- Fast-running pinion in a servo gearbox: about 5,900 rpm free, 0.10 N m at stall, greased.
- It turns on a fixed hardened pin of 2.5 mm. The shop can't grind bores under 3 mm.
- From a thrust flange at z = 0, a wheel 1.0 mm thick is fixed on the pinion and drives it without slip.
- It drives a 48-tooth wheel of module 0.3, shift -1.17, at z 1.3 to 2.8. Centres are 9.0 mm, reduction 48:13.
- Another gear turns on the same pin from z 3.0 up, at a different speed, and may rest on this one.
- Yearly need: 5,000.

The pin is what makes this pinion difficult. Thirteen plain teeth of module 0.3 have a root of 3.15 mm, which leaves a rim of 0.3 mm round the bore. Shifting the teeth outward by 0.7 raises the root to 3.57 mm and the rim to 0.5 mm.

The bore is reamed to 2.54 mm: 0.03 mm for running, and 0.01 mm that the thin wall loses when the wheel is pressed on. It stays as hardened, since it can't be ground.

The lowest 1.0 mm is turned down to 4.31 mm across the tips and goes through a matching toothed hole in the wheel. Full teeth follow up to z 2.8. A plain ring, 3.5 mm across and 0.1 mm high, carries the gear above, so that it never rubs on the tooth ends. The steel is 16MnCr5, turned, hobbed and case-hardened.

The model, in FreeCAD:

```python
"""First pinion."""

import math
import FreeCAD as App
import Part
from FreeCAD import Vector

EDGE = 0.2  # broken edges
MESH_2 = (0.3, 13, 48, 0.7, -1.17)  # module, teeth of pinion and wheel, profile shift of pinion and wheel: for centres of 9.0, with a rim of 0.5 round the pin
PRESSURE_ANGLE = 20
TIP_CUT = 0.1  # modules by which the pinions' tips are shortened
BACKLASH = 0.01  # off the teeth of each gear
FIRST_FACE = 1
FIRST_H = 2.9
FIRST_STUB = 4.3
HUB_D, HUB_H = 3.5, 0.1  # a plain ring carries the gear above clear of the tooth ends
LIGHT_PRESS = 0.01
RUN = 0.03
CLOSING = 0.01  # a thin-walled bore shrinks by so much when its piece is pressed in, and is reamed larger for it
GEAR_EDGE = 0.1
PIN_D = 2.5
FIRST_BORE = PIN_D + RUN + CLOSING


def polar(radius, angle):
    return Vector(radius * math.cos(angle), radius * math.sin(angle), 0)


def pinion_of(mesh):
    """Module, teeth, shift and backlash of a mesh's pinion."""
    return mesh[0], mesh[1], mesh[3], BACKLASH


def tip_d(gear):
    module, teeth, shift, _ = gear
    return module * (teeth + 2 + 2 * shift - 2 * TIP_CUT * (shift > 0))


def root_d(gear):
    module, teeth, shift, _ = gear
    return module * (teeth - 2.5 + 2 * shift)


def tooth_gaps(gear, height):
    """The involute gaps of a spur gear, with round roots; a tooth points along +X."""
    module, teeth, shift, backlash = gear
    alpha = math.radians(PRESSURE_ANGLE)
    base, root = module * teeth / 2 * math.cos(alpha), root_d(gear) / 2
    involute = lambda angle: math.tan(angle) - angle
    half_tooth = (math.pi / 2 + 2 * shift * math.tan(alpha) - backlash / module) / teeth + involute(alpha)
    half_gap = lambda r: math.pi / teeth - half_tooth + involute(math.acos(base / r))
    low, high = root + 0.25 * module, min(tip_d(gear) / 2 + 0.05 * module, module * (teeth / 2 + 1 + shift))
    radii = [low + (high - low) * (k / 4) ** 1.5 for k in range(5)]
    flanks = [[polar(r, side * half_gap(r)) for r in radii] for side in (1, -1)]
    curves = []
    for flank in flanks:
        curve = Part.BSplineCurve()
        curve.interpolate(flank)
        curves.append(curve.toShape())
    foot = Part.Arc(flanks[0][0], Vector(root, 0, 0), flanks[1][0]).toShape()
    mouth = Part.makePolygon([flanks[1][-1], Vector(high + module, 0, 0), flanks[0][-1]])
    outline = Part.Wire([curves[0], foot, curves[1]] + mouth.Edges)
    gap = Part.Face(outline).extrude(Vector(0, 0, height))
    return [gap.rotated(Vector(0, 0, 0), Vector(0, 0, 1), (180 + 360 * k) / teeth) for k in range(teeth)]


def round_edges(shape, z, diameter):
    """The circular edges of that diameter about the Z axis at that height."""
    return [
        e for e in shape.Edges
        if isinstance(e.Curve, Part.Circle)
        and abs(2 * e.Curve.Radius - diameter) < 0.005
        and (e.Curve.Center - Vector(0, 0, z)).Length < 0.005
    ]


def pinion(mesh, height, stub_d, stub_h):
    """A solid pinion on z = 0, its lower end turned down to the stub that goes through the wheel."""
    gear = pinion_of(mesh)
    stub_d = stub_d + LIGHT_PRESS
    part = Part.makeCylinder(tip_d(gear) / 2, height - stub_h, Vector(0, 0, stub_h))
    part = part.fuse(Part.makeCylinder(stub_d / 2, stub_h)).removeSplitter()
    ends = round_edges(part, 0, stub_d) + round_edges(part, height, tip_d(gear))
    part = part.makeChamfer(GEAR_EDGE, ends)
    return part.cut(tooth_gaps(gear, height))


blank = pinion(MESH_2, FIRST_H - HUB_H, FIRST_STUB, FIRST_FACE)
hub = Part.makeCylinder(HUB_D / 2, HUB_H, Vector(0, 0, FIRST_H - HUB_H))
part = blank.fuse(hub).removeSplitter()
part = part.cut(Part.makeCylinder(FIRST_BORE / 2, FIRST_H + 2, Vector(0, 0, -1)))
part = part.makeChamfer(EDGE, round_edges(part, FIRST_H, FIRST_BORE))

result = part
Part.show(result)
```
